A limit switch stands on the sheet-metal hood of a robot's connector box, where people change plugs. It needs a guard against knocks and dropped tools.

- The switch is 104 mm wide and 96 mm high. It reaches 37 mm behind and 29 mm ahead of its screw line.
- Two M6 screws, 70 mm apart, come up through the hood into the switch's foot. The guard has to share them.
- A neck 66 mm wide and 46 mm high leaves the switch to the rear, centred 49 mm above its foot.
- Three plungers face forward. Cams on a turning ring pass 50 mm ahead of the screw line.
- The switch's lead leaves at one side.
- A push of 50 N on the guard's edge must not reach the switch.
- Dusty hall, some spray. 2,000 a year.

The front must stay open for the cams and a side for the lead, so I make a channel lying on its side: floor, rear wall and roof. It is one strip of 3 mm DC01 steel, laser-cut, folded twice and powder-coated. No welding is needed.

The floor goes under the switch, and two 6.6 mm holes take the switch's own screws, so the guard needs no fixings of its own. It is 90 mm deep, which leaves 5 mm to the passing cams. At 140 mm width it covers the switch with 18 mm to spare at each end. The height of 104 mm leaves 2 mm between switch and roof.

A window of 70 × 50 mm in the rear wall passes the neck with 2 mm all round. It halves the wall there, so I checked the bending: 50 N at the roof's free edge moves it by about 1 mm, half the gap.

The model, in CadQuery:

```python
"""Switch guard. The origin lies on the hood, midway between the two screws and 3 mm below the switch's foot; +X is forward."""

import cadquery as cq

CLEAR = {3: 3.4, 4: 4.5, 5: 5.5, 6: 6.6, 8: 9, 10: 11, 12: 13.5, 16: 17.5, 20: 22}

BOX_T = 3
BOX_R = 3
SWITCH_SPOTS = [(0, -35), (0, 35)]
GUARD = (90, 140, 104)
GUARD_WINDOW = (70, 50)

BEND = BOX_R + BOX_T

half, high = GUARD[0] / 2, GUARD[2]

inside = (
    cq.Workplane("XY", origin=(BOX_T - half, 0, BOX_T))
    .box(GUARD[0] - BOX_T, GUARD[1], high - 2 * BOX_T, centered=(False, True, False))
    .edges("|Y and <X")
    .fillet(BOX_R)
)

window = (
    cq.Workplane("YZ", origin=(-half, 0, high / 2))
    .rect(*GUARD_WINDOW)
    .extrude(BOX_T)
    .edges("|X")
    .fillet(3)
)

screws = cq.Workplane("XY").pushPoints(SWITCH_SPOTS).circle(CLEAR[6] / 2).extrude(BOX_T)

result = (
    cq.Workplane("XY")
    .box(*GUARD, centered=(True, True, False))
    .edges("|Y and <X")
    .fillet(BEND)
    .cut(inside)
    .cut(window)
    .cut(screws)
)
```
